- At each end of a rodless cylinder's slide, this part wipes the barrel's top and presses a steel strip, 15 mm wide, back into place.
- Datum: the barrel's top, with the strip flush in it; x runs outward from the slide's end face.
- The slide carries the part on a tongue 8 x 8 mm, at heights 12 to 20 mm, reaching x = 8.7.
- A spring 7.4 mm across stands under the tongue and pushes down with 6 N when 8.8 mm long.
- A cover closes round it: 16 mm wide inside, end wall from x = 9 to 11, lower edge at 4 mm, ceiling at 30 mm.
- The slide can rise by 0.2 mm and sink by 0.75 mm; the part must stay down on the strip.
- Up to 2 m/s, dust, some grease.
- Quantity: 10,000 a year.

The wiper must follow the barrel, not the slide, so it is a frame that floats on the tongue. Its opening is 8.3 mm wide, 0.15 mm a side, and ends 1 mm above the tongue, which is more than the slide can rise.

The shoe at the bottom is 3.2 mm high. That leaves exactly 8.8 mm below the tongue for the spring, so the strip is pressed with about 6 to 7 N wherever the slide sits. The shoe is 13.5 mm long. In front of the frame it is 3.1 mm high, and passes under the cover's edge with 0.9 mm to spare, more than the slide can sink. Its front slopes, so dirt is met outside the cover.

The frame itself is 8 mm long and 24 mm high. At 15.4 mm it is wider than the strip and clears the cover by 0.3 mm a side.

Acetal slides on steel without scratching it. The part is injection-moulded, parted on its back, with 0.6° of draft. The opening's core draws forward, over the shoe. With the draft, the opening's floor has fallen to 3.12 mm at the frame's front, where a shoe that went on at 3.2 mm would catch the core by 0.08 mm. So the shoe's top in front of the frame is 0.1 mm lower: it starts at 3.1 mm and falls to 3.0 mm.

The model, in CadQuery:

```python
"""Wiper. A frame that floats on the slide's tongue; its spring presses the shoe, and with it the cover strip, down on the barrel.
x = 0 is the wiper's back, 0.3 mm off the slide's end face; z = 0 is the barrel's top."""

import math

import cadquery as cq

BARREL_H = 64
PLASTIC_DRAFT = 0.6
TONGUE_W = 8
TONGUE_Z = 80
WIPER_L, WIPER_W, WIPER_TOP, WIPER_PLAY, WIPER_FLOAT = 8, 15.4, 88, 0.3, 1
SHOE_L, SHOE_H = 13.5, 3.2

height = WIPER_TOP - BARREL_H
gap, lintel = TONGUE_W / 2 + WIPER_PLAY / 2, TONGUE_Z + TONGUE_W / 2 + WIPER_FLOAT - BARREL_H

outline = cq.Sketch().rect(WIPER_W, height).vertices().fillet(0.6)
wiper = (
    cq.Workplane("YZ", origin=(0, 0, height / 2))
    .placeSketch(outline)
    .extrude(SHOE_L, taper=PLASTIC_DRAFT)
)

# The shoe goes on just below the opening's drafted floor, so that the core draws forward over it
above_shoe = (
    cq.Workplane("XZ")
    .polyline([
        (WIPER_L, SHOE_H - 0.1),
        (SHOE_L - 1.5, SHOE_H - 0.2),
        (SHOE_L, SHOE_H / 2),
        (SHOE_L, height),
        (WIPER_L, height),
    ])
    .close()
    .extrude(WIPER_W, both=True)
)

# The opening widens towards the front
spread = 2 * WIPER_L * math.tan(math.radians(PLASTIC_DRAFT))
opening = (
    cq.Workplane("YZ", origin=(0, 0, (SHOE_H + lintel) / 2))
    .rect(2 * gap, lintel - SHOE_H)
    .workplane(offset=WIPER_L)
    .rect(2 * gap + spread, lintel - SHOE_H + spread)
    .loft(ruled=True)
)

result = wiper.cut(above_shoe).cut(opening)
```
